- The sliding upper rod of a telescopic stand; it carries a valve or a tube guide at its top.
- Datum: the top face of the collar it slides through.
- Collar: 22 high, with a bore of 8.2 over its top 12.5. A hand screw presses on the rod 8 below the top face.
- Below that bore is a tube of 9 bore, open down to 431 below the datum.
- The seat under the valve must move from 0 to 291 above the datum.
- The valve has an M6 thread from 2 to 10.5 above its underside, relieved at the mouth, and weighs 4 N.
- Tubing tugs sideways with 5 N, 21 above the seat.
- Wet bench; 1,200 a year.

A hand screw bears on this rod at every height change, and it stands in the open on a wet bench. I use bright stainless 303 bar of 8 mm, which needs no coating that the screw could scratch. An aluminium rod of this size would bend nearly three times as far.

The rod is 340 long: 331 below a shoulder and a 9 mm M6 stub above it. Raised by 291, it still has 40 mm below the datum, so it fills the whole collar and keeps 18 mm in reserve. Fully down, it stays 100 mm clear of the tube's end.

The valve screws down on the shoulder, which squares it to the rod.

At full height the tug bends the rod at the collar with 5 x 312 = 1,560 N mm. Divided by 50 mm³, that is 31 MPa.

CAD program (OpenSCAD, mm):

```openscad
// Inner rod. Origin on the shoulder under its M6 thread.

$fn = 96;

MAST_D = 8;
MAST_L = 340;
MAST_SCREW = 6;
MAST_THREAD = 9;
edge = 0.3;

// The outside of the shaft as (radius, z), with its outer corners chamfered.
INNER_ROD = [
    [MAST_D / 2 - edge, MAST_THREAD - MAST_L],
    [MAST_D / 2, MAST_THREAD - MAST_L + edge],
    [MAST_D / 2, -edge],
    [MAST_D / 2 - edge, 0],
    [MAST_SCREW / 2, 0],
    [MAST_SCREW / 2, MAST_THREAD - edge],
    [MAST_SCREW / 2 - edge, MAST_THREAD]
];

// The profile (radius, z) closed along the axis and revolved about z.
module turned(profile) {
    rotate_extrude()
        polygon(concat(
            [[0, profile[0][1]]],
            profile,
            [[0, profile[len(profile) - 1][1]]]
        ));
}

turned(INNER_ROD);
```
